In a hand-worn hub, this part guides the top of the thumb's cord spool and carries a sensor board above it. Datum: the underside of the housing's floor there.

- Floor: top at z 1.6. Countersunk 2.2 x 6.5 mm tapping screws come up at (3, 26) and (30, 18.3).
- Spool axis (18, 26). Its lid, 19 mm across, tops out at z 17.6; a 6.2 mm journal goes on to 19.0, the last 0.3 mm of it bevelled. The lid is only pushed on, 0.8 mm deep, and must stay on.
- Brake cup on the same axis: 22 mm across, up to z 11.6.
- Board: underside at z 20.4, 1 mm thick, held by 2.2 x 9 mm tapping screws above the floor screws.
- Cover boss: foot at (36, 25), z 19.3; its screw comes from below through a 5 mm hole in the floor, head 4.2 mm.
- Cord pull: 20 N sideways.
- 1,500 a year.

The spool's upper bearing must stay square over its axle, so the frame is glass-filled nylon, moulded in one piece with its legs.

A 1.4 mm plate lies 0.3 mm above the lid. The lid is 0.8 mm deep on the spool, so it can't work off. The bearing hole is 6.44 mm. If it took the whole 20 N, the pressure would be 20 / (6.2 x 0.8) = 4 MPa.

The plate is a ring with 4.5 mm wide arms to three supports, two of which are also joined to each other. The supports over the floor screws are legs that clear the brake cup. Each has a blind pilot hole from either end, so floor screw and board screw share one leg and can't meet.

The third is a tube round the cover's screw. Its head bears on a 1.6 mm web at the top, and the screw clamps cover to frame. The tube's bore widens downward for the mould and lets the screwdriver in.

The model, in CadQuery:

```python
"""Wing frame. It stands on two legs, and on a tube for the cover's screw."""

import math
import cadquery as cq

DRAFT = 1
FLOOR = 1.6
CUP_H = 10
CUP_TOP = FLOOR + CUP_H
DISC_GAP = 0.2
DISC_T = 1.4
SPOOL_Z = CUP_TOP + DISC_GAP + DISC_T
FLANGE_T = 0.9
DRUM_H = 2.7
LID_Z = SPOOL_Z + FLANGE_T + DRUM_H
LID_T = 0.8
JOURNAL_D = 6.2
FRAME_Z, FRAME_T = LID_Z + LID_T + 0.3, 1.4
BOARD_Z = 20.4
THUMB_BRAKE = (18, 26)  # x and y of the spool's axis
WING_POSTS = [(3, 26), (30, 18.3)]
WING_COVER_POST = (36, 25)
BOSS_D, PILOT_D, CLEAR_D, HEAD_WELL = 4.5, 1.7, 2.4, 4.6  # for 2.2 thread-forming screws


def turned(*profile):
    """A round body about z from (radius, z) corners."""
    return cq.Workplane("XZ").polyline(profile).close().revolve(360, (0, 0, 0), (0, 1, 0))


def pin(d, tip, root, draft=DRAFT):
    """A round boss or core pin on the z axis: d across at its tip, growing toward its root."""
    return turned((0, tip), (d / 2, tip), (d / 2 + abs(root - tip) * math.tan(math.radians(draft)), root), (0, root))


def arm(a, b):
    """A straight bar of the plate from a to b."""
    dx, dy = b[0] - a[0], b[1] - a[1]
    return (
        cq.Workplane("XY")
        .box(math.hypot(dx, dy), 4.5, FRAME_T, centered=(False, True, False))
        .rotate((0, 0, 0), (0, 0, 1), math.degrees(math.atan2(dy, dx)))
        .translate((*a, FRAME_Z))
    )


def frame(spool, posts, ear):
    """A plate over the spool, with its upper bearing and the board's standoffs."""
    plate = (
        cq.Workplane("XY", origin=(0, 0, FRAME_Z))
        .pushPoints([spool])
        .circle(6)
        .extrude(FRAME_T)
        .pushPoints([*posts, ear])
        .circle(3.2)
        .extrude(FRAME_T)
    )
    for a, b in [(spool, posts[0]), (spool, posts[1]), (spool, ear), (posts[1], ear)]:
        plate = plate.union(arm(a, b))
    # the small gap between the three arms is filled
    web = cq.Workplane("XY", origin=(0, 0, FRAME_Z)).polyline([spool, posts[1], ear]).close().extrude(FRAME_T)
    bearing = (
        cq.Workplane("XY", origin=(0, 0, FRAME_Z))
        .pushPoints([spool])
        .circle(JOURNAL_D / 2 + 0.12)
        .extrude(FRAME_T)
    )
    plate = plate.union(web).cut(bearing)
    for x, y in posts:
        plate = plate.union(pin(BOSS_D, BOARD_Z, FRAME_Z).translate((x, y, 0)))
        plate = plate.cut(pin(CLEAR_D, BOARD_Z, FRAME_Z, 0).translate((x, y, 0)))
    return plate


wing, top = frame(THUMB_BRAKE, WING_POSTS, WING_COVER_POST), FRAME_Z + FRAME_T
for x, y in WING_POSTS:
    wing = (
        wing.union(pin(BOSS_D, FLOOR, FRAME_Z).translate((x, y, 0)))
        .cut(pin(PILOT_D, FRAME_Z - 6.5, FRAME_Z, 0.5).translate((x, y, 0)))
        .cut(pin(PILOT_D - 0.1, FRAME_Z - 8, FLOOR, 0.5).translate((x, y, 0)))
    )

cover_post = (*WING_COVER_POST, 0)
wing = (
    wing.union(pin(HEAD_WELL + 2.6, FLOOR, top, 0.7).translate(cover_post))
    .cut(pin(HEAD_WELL, top - FLOOR, 0, 0.7).translate(cover_post))
    .cut(pin(CLEAR_D, top, 0, 0).translate(cover_post))
)

result = wing
```
